On top of a generator's round steel shell, 552 mm across, sits a terminal box. You have the long wall without cable entries; 300 are needed a year.

Datum: the shell's axis and the box's middle along it. The box is 360 mm long and its walls' outer faces lie 180 mm from the axis plane. Two end plates, 3 mm thick, stand at ±174 mm. They are 354 mm wide and 437 high, with upper corners rounded to 4 mm, and they carry this wall.

A lid lies at height 440. M6 bolts hold it from above at ±140 mm, 165 mm from the axis plane, and nobody can reach a nut.

Inside the wall hangs a voltage regulator of 0.4 kg with four M4 threads in its back, at −152.5 and −37.5 mm, heights 343 and 423. Its screws come from outside. Engine vibration, warm air.

The wall has to close the side, carry the lid's edge and hold a small device. One angle does it, folded from 3 mm S235, which welds well to the plates.

The upright starts where its inner face, 177 mm out, meets the shell: √(276² − 177²) = 212 mm above the axis. A straight lower edge therefore follows the shell without any trimming. At 440 mm the sheet turns inward by 26 mm, which gives the lid a seat and stiffens the long upper edge. The inside radius of 3 mm clears the end plates' 4 mm corners.

The lid's bolts go into two M6 threads in that flange, three turns deep, so no nuts are needed. For the regulator there are four plain 4.5 mm holes, since the threads are in its own back.

It is laser cut, bent once and tapped while still loose. After welding it is painted with the frame, with the threads masked.

CAD program (FreeCAD, mm):

```python
"""Terminal box side."""

import math
import FreeCAD as App
import Part
from FreeCAD import Vector


def both(half, middle=0):
    return middle - half, middle + half


def grid(us, vs):
    return [(u, v) for u in us for v in vs]


CLEAR = {4: 4.5, 5: 5.5, 6: 6.6, 8: 9, 10: 11, 12: 13.5, 16: 17.5}
SHELL_BORE = 540
SHELL_T = 6
SHELL_D = SHELL_BORE + 2 * SHELL_T
BOX_XS, BOX_HALF, BOX_TOP, BOX_T, BOX_SCREWS = (-765, -405), 180, 440, 3, grid(both(140), both(165))
BOX_X, BOX_L = sum(BOX_XS) / 2, BOX_XS[1] - BOX_XS[0]
REGULATOR_AT = (-680, 383)
REGULATOR_SCREWS = grid(both(57.5), both(40))


def box_side():
    low = math.sqrt((SHELL_D / 2) ** 2 - (BOX_HALF - BOX_T) ** 2)
    inside, outside = BOX_T, 2 * BOX_T  # bent to an inside radius of one thickness
    bend_y, bend_z = BOX_HALF - outside, BOX_TOP - outside

    def at(y, z):
        return Vector(-BOX_L / 2, y, z)

    def on_bend(radius, angle):
        a = math.radians(angle)
        return at(bend_y + radius * math.cos(a), bend_z + radius * math.sin(a))

    edges = [
        Part.LineSegment(at(BOX_HALF, low), at(BOX_HALF, bend_z)),
        Part.Arc(at(BOX_HALF, bend_z), on_bend(outside, 45), at(bend_y, BOX_TOP)),
        Part.LineSegment(at(bend_y, BOX_TOP), at(BOX_HALF - 26, BOX_TOP)),
        Part.LineSegment(at(BOX_HALF - 26, BOX_TOP), at(BOX_HALF - 26, BOX_TOP - BOX_T)),
        Part.LineSegment(at(BOX_HALF - 26, BOX_TOP - BOX_T), at(bend_y, BOX_TOP - BOX_T)),
        Part.Arc(at(bend_y, BOX_TOP - BOX_T), on_bend(inside, 45), at(BOX_HALF - BOX_T, bend_z)),
        Part.LineSegment(at(BOX_HALF - BOX_T, bend_z), at(BOX_HALF - BOX_T, low)),
        Part.LineSegment(at(BOX_HALF - BOX_T, low), at(BOX_HALF, low)),
    ]
    profile = Part.Face(Part.Wire([e.toShape() for e in edges]))
    side = profile.extrude(Vector(BOX_L, 0, 0))
    for x, y in BOX_SCREWS:
        side = side.cut(Part.makeCylinder(6 / 2, BOX_T, Vector(x, y, BOX_TOP - BOX_T)))  # tapped M6
    return side


part = box_side()
for u, v in REGULATOR_SCREWS:
    base = Vector(REGULATOR_AT[0] - BOX_X + u, 0, REGULATOR_AT[1] + v)
    part = part.cut(Part.makeCylinder(CLEAR[4] / 2, BOX_HALF, base, Vector(0, 1, 0)))

result = part
Part.show(result)
```
